- Fixes a gripper to a robot's standard tool face, always at the same angle.
- Datum z = 0: front of the tool face's boss, which is 62.98 mm across and stands 6.5 mm out of an 82 mm housing.
- In that face: four M6 threads, 9.6 mm deep, on a 50 mm circle, and a 6 mm hole on the same circle, 45° from two of them.
- Gripper body: a tube with a 75 mm bore and 82 mm outside that begins at z = 7.5. Four countersunk M3 screws enter it radially at z = 12.5, at 45°, 75°, 225° and 255° from the 6 mm hole.
- A rubber ring with a 77 mm seat fills the gap from z = 4 to 7.5.
- The gripper's motor begins at z = 21.
- Load: 30 N at the face; a full pitcher and the gripper bend it with about 3 N·m.
- Splashed with milk.
- 600 a year.

The pitcher's spout must return to the same place after a gripper change, so location matters more than strength. I turn the adapter from 6061-T6 bar, drill it in a jig and anodise it against milk.

A skirt 6 mm deep fits over the boss with 0.04 mm of play and centres the adapter. It is shorter than the boss, so the adapter seats on the boss's front and not on its foot. A radial M3 set screw bears on the boss and takes up the play. A hole in the floor holds a pressed 6 mm pin for the angle; a diamond pin leaves the centring to the skirt.

Four M6 × 12 screws clamp the 4 mm floor and reach 8 mm into the threads. Their heads sit inside the hollow spigot, clear of the motor.

The spigot is 74.96 mm across and runs to z = 16. Its 4.5 mm wall gives the radial M3 screws full threads. An 82 mm rim carries the outside line across, and a step in front of it seats the rubber ring.

The skirt ends 0.5 mm short of the housing. Left open, this slit, 9.5 mm deep all round, would hold milk and lead it towards the gripper's inside, so I fill it with food-grade silicone. A nozzle doesn't surely fill so narrow a slit from outside: a 3 mm bead goes on the housing's face, round the boss, before the adapter does. It brings 1.6 ml, and the slit takes 1.1 ml. The M6 screws and the set screw are tightened while it is wet, and what comes out is wiped off flush. The set screw's thread gets some too, as it also leads in to the boss. The silicone has a day before the arm meets milk: its outer 2 to 3 mm are then set and keep the milk out, and the rest, which air reaches only from the rim, takes about two weeks. A gripper change undoes only the M3 screws and leaves it whole; whoever takes the adapter off cuts it with a thin blade, cleans both faces and lays a new bead.

With M3 holes at 45°, 75°, 225° and 255°, which repeat after half a turn, the gripper would also go on back to front. I drill the last one at 285° instead, and ask the gripper body's designer to move its hole from 255° to 285° too. Turned half round, only two of the four screws then meet their threads. No adapter is drilled before the body's hole has moved: with the old one only three screws meet their threads, and they do so either way round.

CAD program (CadQuery, mm):

```python
"""Gripper adapter."""

import cadquery as cq

M3 = 3
M6_CLEAR = 6.6
SLIP = 0.04  # play of a pilot, taken off the shaft
PIN_PRESS = 0.03
LEAD_IN = 0.4
WALL = 3
SEAM_W = 3.5

# The robot's last joint, whose outside line the adapter carries on.
SHELL_R = 42
ROOM_R = SHELL_R - WALL
NECK_R = SHELL_R - 1  # of the link that the output carries
FLANGE_R = ROOM_R - 0.5  # the rubber ring's seat

ISO_BOSS_R = 31.5
ISO_SCREW_R = 25
ISO_PIN = 6
ADAPTER_T, ADAPTER_SKIRT, ADAPTER_RIM, ADAPTER_FLOOR, ADAPTER_SPIGOT_R, ADAPTER_WALL, ADAPTER_LOCK_AT = 16, 6, 4, 4, 37.5, 4.5, -7
BODY_Z = ADAPTER_RIM + SEAM_W
BODY_SCREW_Z = 12.5
BODY_SCREWS = (45, 75, 225, 285)  # uneven, so that all four fit at one angle only; the gripper body must get the same


def radial(d, angle, z):
    """A drill from the axis outward."""
    return (
        cq.Workplane("YZ", origin=(0, 0, z))
        .circle(d / 2)
        .extrude(NECK_R + 1)
        .rotate((0, 0, 0), (0, 0, 1), angle)
    )


def adapter_section():
    pilot, room = ADAPTER_SPIGOT_R - SLIP / 2, ADAPTER_SPIGOT_R - ADAPTER_WALL
    outside = [
        (NECK_R, -ADAPTER_SKIRT),
        (NECK_R, ADAPTER_RIM),
        (FLANGE_R, ADAPTER_RIM),
        (FLANGE_R, BODY_Z),
        (pilot, BODY_Z),
        (pilot, ADAPTER_T),
    ]
    inside = [
        (ISO_BOSS_R + 0.01, -ADAPTER_SKIRT),
        (ISO_BOSS_R + 0.01, 0),
        (18, 0),
        (18, ADAPTER_FLOOR),
        (room, ADAPTER_FLOOR),
        (room, ADAPTER_T),
    ]
    return outside + inside[::-1]


adapter = (
    cq.Workplane("XZ")
    .polyline(adapter_section())
    .close()
    .revolve(360, (0, 0, 0), (0, 1, 0))
)
adapter = adapter.faces("<Z").edges().chamfer(LEAD_IN)
adapter = adapter.faces(">Z").edges(cq.selectors.RadiusNthSelector(-1)).chamfer(0.6)

# Screws and pin of the ISO flange
floor = cq.Workplane("XY", origin=(0, 0, ADAPTER_FLOOR))
adapter = (
    adapter.copyWorkplane(floor)
    .polarArray(ISO_SCREW_R, 45, 360, 4)
    .hole(M6_CLEAR)
)
adapter = (
    adapter.copyWorkplane(floor)
    .pushPoints([(ISO_SCREW_R, 0)])
    .hole(ISO_PIN - PIN_PRESS)
)

# Threads for the gripper body and the lock screw
for angle in BODY_SCREWS:
    adapter = adapter.cut(radial(M3, angle, BODY_SCREW_Z))
adapter = adapter.cut(radial(M3, ADAPTER_LOCK_AT, -ADAPTER_SKIRT / 2))

result = adapter
```
